Under a toy quadcopter's floor, this cover houses a warm video board and a downward camera and carries half the bearing of a tilting nose camera. From a datum on the ground under mid-body (y aft, z up, mm), the floor spans z 15.2 to 16.3, with openings whose outer edges lie at x ±10.85, y -23.2 to -18.6, and two 3 mm bosses at (±13.4, 12.4) that end at z 7 and take 1.4 mm screws; the 0.8 thick board, 18.4 x 37, lies at z 10.4 with screws at (6.6, -24.4) and (0, 7.2), and the camera, 8 x 8 and 2.8 thick with a 6.4 barrel 2.8 long, looks down at (0, -13.8). The nose camera turns by finger on 4 mm trunnions along x at y -42, z 15.2, between x 10.6 and 12.2 each side, and must stop when its 6.5 deep underside faces aft; its flat lead, 5.4 wide, comes in to the board over the cover's front wall at x 0, just under the floor; we need 500,000 a year, and the belly must stay clear of the ground.

I make it an ABS tray with 0.9 mm walls, its underside at z 5 and the ring round the lens at z 4, so it clears the ground by 4 mm.

Two screws hold the back. The front has two hooks, 4 mm wide, whose barbs catch 0.55 mm over the edge of the floor's openings. This saves two screws, and the barbs' 35° backs let the cover be pulled off for service. The mould's steel rises through a slot beside each hook to form the barb, so no slide is needed.

Forward cheeks, about 1.7 mm thick at the split, carry the lower halves of the trunnion seats, bored 4.2. The nose camera therefore drops in from above before the cover is fitted. Two ribs at y -35.45 meet its underside at 90° of tilt.

The fixed camera looks through a 6.5 mm hole, and ribs 8.16 mm apart keep it square. Two posts hold the board 0.6 mm above it, and 14 slots let the heat out.

The model, in CadQuery:

```python
"""Belly cover."""

import math
import cadquery as cq

WALL = 0.9
HULL_WALL = 1.1
DRAFT = 1
LEAN, PIN_LEAN = math.tan(math.radians(DRAFT)), math.tan(math.radians(0.6))
SMALL_PILOT = 1.05
SMALL_CLEAR = 1.6
SMALL_HEAD = 3
SMALL_BOSS = 3
CAMERA_Y = -42
BAY_Z, BAY_Y = 15.2, (-29.5, 17)
FLOOR_Z = BAY_Z + HULL_WALL
CHEEK_X, CHEEK_R, TILT_STOP_X = (10.6, 12.2), 4.6, 6.4
BELLY_Z, BELLY_HALF, BELLY_CHAMFER = 5, 16.6, 1
BELLY_LENS_Y, BELLY_SCREW = -13.8, (13.4, 12.4)
BELLY_SLOTS = [(14.3, 2, [(-14.8, -8), (-1.8, 5)]), (11.4, 1.5, [(-16, -11), (-8.8, -3.8), (-1.2, 4.6)]), (8.4, 1.4, [(-22, -17), (-9.6, -3)])]  # x, width, spans in y
BELLY_RIB_Y, BELLY_RIB_PITCH = (-25, -1.5), 2.6
HOOK_X, HOOK_Y, HOOK_SLOT_W = 10.8, (-22.9, -18.9), 2.8
HOOK_BARB, HOOK_RAMP, HOOK_CATCH_Z = 0.6, 35, FLOOR_Z - 0.02
HOOK_SLOPE = math.tan(math.radians(HOOK_RAMP))
FLAT_LEAD_W, FLAT_LEAD_NOTCH = 5.4, 1.2
VIDEO_Z = 10.4
VIDEO_SCREWS = [(6.6, -24.4), (0, 7.2)]
CAMERA_H = 6.5
TRUNNION_D = 4
MODULE_W = 8
BARREL_D = 6.4
BARREL_L = 2.8
MODULE_SEAT = MODULE_W / 2 + 0.08  # to the ribs that clock a camera module by its edges
SCREW_SEAT = 1.1


def polar(r, angle, centre=(0, 0)):
    return centre[0] + r * math.cos(math.radians(angle)), centre[1] + r * math.sin(math.radians(angle))


def both(point):
    """A place on the left and its twin on the right."""
    return [point, (-point[0], *point[1:])]


def post(at, root, tip, d, lean=LEAN):
    """A boss, or the pin that cores a hole: d across at its tip, drafted toward its root."""
    height, base, up = abs(tip - root), cq.Vector(*at, root), cq.Vector(0, 0, math.copysign(1, tip - root))
    if lean:
        return cq.Workplane(obj=cq.Solid.makeCone(d / 2 + height * lean, d / 2, height, base, up))
    return cq.Workplane(obj=cq.Solid.makeCylinder(d / 2, height, base, up))


def fin(xs, ys, root, tip, lean=LEAN):
    """A rib, or the steel that cores a slot: xs by ys at its tip, drafted toward its root."""
    (x0, x1), (y0, y1) = sorted(xs), sorted(ys)
    g = abs(tip - root) * lean
    return (
        cq.Workplane("XY", origin=((x0 + x1) / 2, (y0 + y1) / 2, root))
        .rect(x1 - x0 + 2 * g, y1 - y0 + 2 * g)
        .workplane(offset=tip - root)
        .rect(x1 - x0, y1 - y0)
        .loft(ruled=True)
    )


def about(middle, width):
    return middle - width / 2, middle + width / 2


def across(profile, half=60):
    """A (y, z) profile drawn out along x."""
    return cq.Workplane("YZ").polyline(profile).close().extrude(half, both=True)


def along(profile, ys):
    """An (x, z) profile drawn out along y."""
    return cq.Workplane("XZ", origin=(0, ys[0], 0)).polyline(profile).close().extrude(ys[0] - ys[1])


def pair(shape):
    """A feature on the left and its mirror image on the right."""
    return shape.mirror("YZ", union=True)


def flanks(shape):
    """A feature and its mirror image across y = 0."""
    return shape.mirror("XZ", union=True)


def trunnion_seats():
    """Half in the lower body's cheeks and half in the belly cover's."""
    return pair(cq.Workplane("YZ", origin=(CHEEK_X[0] - 0.5, CAMERA_Y, BAY_Z)).circle(TRUNNION_D / 2 + 0.1).extrude(CHEEK_X[1] - CHEEK_X[0] + 1))


def belly_rim(z, inside):
    """The belly's rounded outline at a height, set in by inside."""
    y0, y1 = BAY_Y[0], BAY_Y[1] - 0.1
    return (
        cq.Sketch()
        .rect(2 * (BELLY_HALF + 0.7 - inside), y1 - y0 - 2 * inside)
        .vertices()
        .fillet(2.8 - inside)
        .moved(cq.Location(cq.Vector(0, (y0 + y1) / 2, z)))
    )


def belly(inside=0):
    return (
        cq.Workplane("XY")
        .placeSketch(
            belly_rim(BELLY_Z + inside, 0.7 + BELLY_CHAMFER + inside * 0.45),
            belly_rim(BELLY_Z + BELLY_CHAMFER + inside * 0.45, 0.7 + inside),
            belly_rim(BAY_Z + inside, inside),
        )
        .loft(ruled=True)
    )


def belly_recesses():
    """Counterbores and grooves that open downward."""
    cuts = [post(at, BELLY_Z - 1, BELLY_Z + SCREW_SEAT, SMALL_HEAD) for at in both(BELLY_SCREW)]
    lens = post((0, BELLY_LENS_Y), BELLY_Z - 2, BELLY_Z + 2, BARREL_D + 3.6).union(fin((-8, 8), about(BELLY_LENS_Y, 1), BELLY_Z + 2, BELLY_Z - 2))
    for k in range(-2, 3):
        cuts.append(fin(about(k * BELLY_RIB_PITCH, 1.6), BELLY_RIB_Y, BELLY_Z - 1, BELLY_Z + 0.5).cut(lens))
    return cuts


def over_tilt_stop():
    """The room above a stop rib's sloping back, through which the camera's corner swings."""
    return across([(CAMERA_Y, BELLY_Z + 3.4), (CAMERA_Y + CAMERA_H, BELLY_Z + 3.4), (BAY_Y[0] - 0.1, BAY_Z), (BAY_Y[0] - 0.1, BAY_Z + 1), (CAMERA_Y, BAY_Z + 1)], TILT_STOP_X + 1.5)


def hook_slots():
    """The two foremost slots, through which the hooks' barbs are cored."""
    x, catch = HOOK_X, HOOK_CATCH_Z
    ramp = along([(x - 1, 0), (x + 4, 0), (x + 4, catch + 4 * HOOK_SLOPE), (x - 1, catch - HOOK_SLOPE)], (HOOK_Y[0] - 1, HOOK_Y[1] + 1))
    slot = fin((x, x + HOOK_SLOT_W - 0.2), (HOOK_Y[0] - 0.35, HOOK_Y[1] + 0.35), BELLY_Z - 1, catch + HOOK_BARB * HOOK_SLOPE + 0.1, PIN_LEAN)
    return pair(slot.intersect(ramp))


def flat_lead_notch():
    """The nose camera's flat lead enters the belly here"""
    return fin(about(0, FLAT_LEAD_W + 0.6), about(BAY_Y[0], 3), BAY_Z + 0.1, BAY_Z - FLAT_LEAD_NOTCH)


def belly_hooks():
    """The two snap hooks that hold the cover's front; their barbs' backs slope, so that a pull of about 8 N frees them"""
    x, catch = HOOK_X, HOOK_CATCH_Z + HOOK_BARB * HOOK_SLOPE
    hook = along([(x - 1.25, BELLY_Z + 0.4), (x + HOOK_BARB, BELLY_Z + 0.4), (x + HOOK_BARB, catch + 0.4), (x - 0.1, catch + 1.8), (x - 1, catch + 1.8)], (HOOK_Y[0] - 1, HOOK_Y[1] + 1))
    return pair(hook.intersect(fin((x - 3, x + 3), HOOK_Y, BELLY_Z, catch + 2, PIN_LEAN)))


def make_belly_cover():
    floor = BELLY_Z + WALL / 2
    cover = belly().cut(belly(WALL))
    cover = cover.union(fin((-7.2, 7.2), (BELLY_RIB_Y[0] - 0.8, BELLY_RIB_Y[1] + 0.8), floor, BELLY_Z + 0.5 + WALL))
    cover = cover.union(post((0, BELLY_LENS_Y), floor, BELLY_Z - 1, BARREL_D + 1.8, 0.5))
    cover = cover.union(post((0, BELLY_LENS_Y), floor, BELLY_Z + BARREL_L - 0.8, BARREL_D + 1.9))
    for at in both(BELLY_SCREW):
        cover = cover.union(post(at, floor, BELLY_Z + 2, SMALL_HEAD + 1.8))
    for at in VIDEO_SCREWS:
        cover = cover.union(post(at, floor + 0.4, VIDEO_Z, SMALL_BOSS))
    # two ribs clock the belly camera
    ribs = flanks(fin(about(0, BARREL_D), (MODULE_SEAT, MODULE_SEAT + WALL), floor, BELLY_Z + BARREL_L + 0.8))
    cover = cover.union(ribs.translate((0, BELLY_LENS_Y, 0)))
    # lower cheeks of the nose camera, and two ribs that stop its tilt
    plate = (
        cq.Workplane("YZ", origin=(CHEEK_X[0] - 0.3, 0, 0))
        .moveTo(CAMERA_Y - CHEEK_R, BAY_Z)
        .lineTo(BAY_Y[0] + 0.5, BAY_Z)
        .lineTo(BAY_Y[0] + 1.1, BELLY_Z + 1.5)
        .lineTo(CAMERA_Y + 6, BELLY_Z + 1.5)
        .lineTo(*polar(CHEEK_R, 235, (CAMERA_Y - 0.1, BAY_Z - 0.3)))
        .radiusArc((CAMERA_Y - CHEEK_R, BAY_Z), CHEEK_R + 1)
        .close()
        .extrude(3)
    )
    cover = cover.union(pair(plate.intersect(fin((CHEEK_X[0] + 0.15, CHEEK_X[1] - 0.15), (CAMERA_Y - 10, 0), BAY_Z, BELLY_Z))))
    stop = fin(about(TILT_STOP_X, WALL), (CAMERA_Y + CAMERA_H + 0.05, BAY_Y[0] + 1.3), BAY_Z, BELLY_Z + 1.7)
    cover = cover.union(pair(stop.cut(belly(WALL / 2)).cut(over_tilt_stop())))
    cover = cover.cut(trunnion_seats())
    for x, width, spans in BELLY_SLOTS:
        for y0, y1 in spans:
            cover = cover.cut(
                cq.Workplane("XY", origin=(0, 0, BELLY_Z - 0.1))
                .pushPoints(both((x, (y0 + y1) / 2)))
                .rect(width, y1 - y0)
                .extrude(2.2)
                .edges("|Z")
                .fillet(0.3)
            )
    cover = cover.union(belly_hooks())
    for recess in [*belly_recesses(), hook_slots(), flat_lead_notch()]:
        cover = cover.cut(recess)
    cover = cover.cut(post((0, BELLY_LENS_Y), BELLY_Z + 3, BELLY_Z - 1.1, BARREL_D + 0.1, 0))
    for at in both(BELLY_SCREW):
        cover = cover.cut(post(at, BELLY_Z + 2.1, BELLY_Z, SMALL_CLEAR, 0))
    for at in VIDEO_SCREWS:
        cover = cover.cut(post(at, VIDEO_Z + 0.1, VIDEO_Z - 3.8, SMALL_PILOT, PIN_LEAN))
    return cover


result = make_belly_cover()
```
